Please design the turning table of a small rotary table, with its spindle. Datum: the seat plane on the base; millimetres.

- Base: seat from 86 across outward; room below 74 across, 10 deep; journal bore 30, from 24 to 34.5 down. An index line starts 52 from the axis.
- With the axis level, the machine's table passes 50.5 from it.
- Worm wheel: bore 31, 9 wide, top 14.5 down, with a 4 x 4 x 8 key sunk 2.5. Its worm, 18.5 across, runs 30.5 off the axis, 19 down.
- Retaining plate: 39 across, bore 15.6, four M3 x 10 on a 24 circle, 35.8 down.
- Thrust washer, round the spindle between base and retaining plate: bore 30.2, 1.3 thick.
- Lock shoe: 4.8 across, 6 down, 35.1 off the axis, pushing inward with 950 N; it must not lift the table.
- On top: plate spigot 20 x 2.5, 8 mm T-slots, Morse 2 bore; 12 mm bar passes through.

10 N m, 500 N thrust, coolant. 1,500 a year.

Grey iron slides well on an iron seat and casts close to this shape; table and spindle are one sand casting, and journal and seat are ground in one chucking.

The table is 100 mm across, which leaves 0.5 mm to the machine when the axis is level. Lines every 5° on the rim face the base's index. At 15 mm thick it holds four slots with 6.7 mm lips and 3.3 mm of floor. Their head room is only 13 x 5 mm, so they need their own nuts.

The 73 mm skirt carries a 30° cone that is wider below. The shoe's 950 N therefore also presses the table down, with 950 x tan 30° = 550 N.

Below it, a 41 mm hub clears the worm, a 31.02 mm seat takes the wheel with a 0.02 mm press, and the journal has 0.015 mm of play. The Morse bore narrows to 15.4 mm, enough for the bar. It is 48 mm long, so it takes short plugs only.

The model, in CadQuery:

```python
"""Table."""

from math import hypot, radians, tan
import cadquery as cq

CLOSE, END_PLAY = 0.015, 0.01  # play of the ground journals and registers; end float of spindle and worm, as the fitter sets it
SMALL_EDGE = 0.3
EDGE = 0.5
BASE_H = 40
KEEP_ROOM_H = 5.5
TABLE_D, TABLE_H, RINGS, RING_DEEP = 100, 15, (45, 65, 85), 1
THROAT, HEAD_ROOM, SLOT_FLOOR, SLOT_LIP, SLOT_END, SLOT_EDGE = 8, 13, 3.3, 8.3, 18, 0.8  # shallower than DIN 650
TABLE_TICKS, TABLE_TICK_L, TABLE_TICK_W = 72, (5.7, 3.8), 0.5
SKIRT_D, SKIRT_H, HUB_D, SEAT_D, JOURNAL_D = 73, 9, 41, 31, 30
CONE, CONE_TOP = 30, -3  # the lock bears on a cone in the skirt, and so draws the table onto its seat
CENTRE_D = 20
CENTRE_DEEP = 3
MT2_D, MT2_TAPER = 17.78, 0.05  # Morse 2 socket for short centring plugs, from the centring recess in the top right through the spindle
KEEP_CIRCLE = 24
KEEP_SCREWS = 4
KEEP_TAP = 9
WASHER_T = 1.3
WHEEL_W = 9
WHEEL_PRESS = 0.02
FEATHER_W = 4
FEATHER_L = 8
FEATHER_SUNK = 2.5
WORM_Z = 21
COVER_M = 3
WHEEL_TOP, WHEEL_UNDER = WORM_Z + WHEEL_W / 2 - BASE_H, WORM_Z - WHEEL_W / 2 - BASE_H
SPINDLE_END = KEEP_ROOM_H - END_PLAY - WASHER_T - BASE_H
MT2_MOUTH = TABLE_H - CENTRE_DEEP
MT2_END = MT2_D - MT2_TAPER * (MT2_MOUTH - SPINDLE_END)
CONE_FOOT = EDGE - SKIRT_H
CONE_D = SKIRT_D - 2 * (CONE_TOP - CONE_FOOT) * tan(radians(CONE))


def chamfered(corners):
    """Turns each (x, y, size) among the (x, y) corners into a chamfer."""
    points = []
    for k, (x, y, *size) in enumerate(corners):
        for u, v, *_ in (corners[k - 1], corners[(k + 1) % len(corners)]) if size else ():
            share = size[0] / hypot(u - x, v - y)
            points.append((x + (u - x) * share, y + (v - y) * share))
        if not size:
            points.append((x, y))
    return points


def turned(corners):
    """A solid of revolution about z, from (diameter, z) and (diameter, z, chamfer) corners."""
    profile = chamfered([(d / 2, *rest) for d, *rest in corners])
    return cq.Workplane("XZ").polyline(profile).close().revolve(360, (0, 0, 0), (0, 1, 0))


def vee_ring(d, z, deep):
    """A 90 degree groove round z, in a face at that height."""
    return turned([(d - 2 * deep, z), (d, z - deep), (d + 2 * deep, z)])


def tick(length, width):
    """A 90 degree vee along z, opening toward +x, its mouth on the origin."""
    return (
        cq.Workplane("XY")
        .polyline([(-width / 2, 0), (width / 2, -width), (width / 2, width)])
        .close()
        .extrude(length)
    )


FEATHER_SEAT = cq.Plane(
    origin=(SEAT_D / 2 - FEATHER_SUNK, 0, WORM_Z - BASE_H), xDir=(0, 0, -1), normal=(1, 0, 0)
)


def make_wheel_key():
    return cq.Workplane(FEATHER_SEAT).slot2D(FEATHER_L, FEATHER_W).extrude(FEATHER_W)


part = turned([(MT2_D, MT2_MOUTH), (CENTRE_D, MT2_MOUTH), (CENTRE_D, TABLE_H, SMALL_EDGE), (TABLE_D, TABLE_H, EDGE), (TABLE_D, 0), (SKIRT_D, 0),
               (SKIRT_D, CONE_TOP + EDGE), (CONE_D, CONE_TOP + EDGE), (CONE_D, CONE_TOP), (SKIRT_D, CONE_FOOT), (SKIRT_D, -SKIRT_H), (HUB_D, -SKIRT_H),
               (HUB_D, WHEEL_TOP), (SEAT_D + WHEEL_PRESS, WHEEL_TOP), (SEAT_D + WHEEL_PRESS, WHEEL_UNDER + 1), (JOURNAL_D - CLOSE, WHEEL_UNDER),
               (JOURNAL_D - CLOSE, SPINDLE_END, EDGE), (MT2_END, SPINDLE_END)])
for d in RINGS:
    part = part.cut(vee_ring(d, TABLE_H, RING_DEEP))

section = [(0, SLOT_FLOOR), (HEAD_ROOM, SLOT_FLOOR), (HEAD_ROOM, SLOT_LIP), (THROAT, SLOT_LIP),
           (THROAT, TABLE_H - SLOT_EDGE), (THROAT + 2 * SLOT_EDGE, TABLE_H), (0, TABLE_H)]
flank = [(width / 2, z) for width, z in section[1:-1]]
slot = (  # a T-slot with a round inner end
    cq.Workplane("YZ")
    .polyline(flank + [(-y, z) for y, z in reversed(flank)])
    .close()
    .extrude(TABLE_D / 2)
    .union(turned(section))
)
part = part.cut(cq.Workplane("XY").polarArray(SLOT_END, 0, 360, 4).eachpoint(slot.val()))

for k, length in enumerate(TABLE_TICK_L):
    part = part.cut(
        cq.Workplane("XY")
        .polarArray(TABLE_D / 2, k * 360 / TABLE_TICKS, 360, TABLE_TICKS // 2)
        .eachpoint(tick(length, TABLE_TICK_W).val())
    )

part = part.cut(make_wheel_key())
part = part.cut(
    cq.Workplane("XY", origin=(0, 0, SPINDLE_END))
    .polarArray(KEEP_CIRCLE / 2, 0, 360, KEEP_SCREWS)
    .circle(COVER_M / 2)
    .extrude(KEEP_TAP)
)

result = part
```
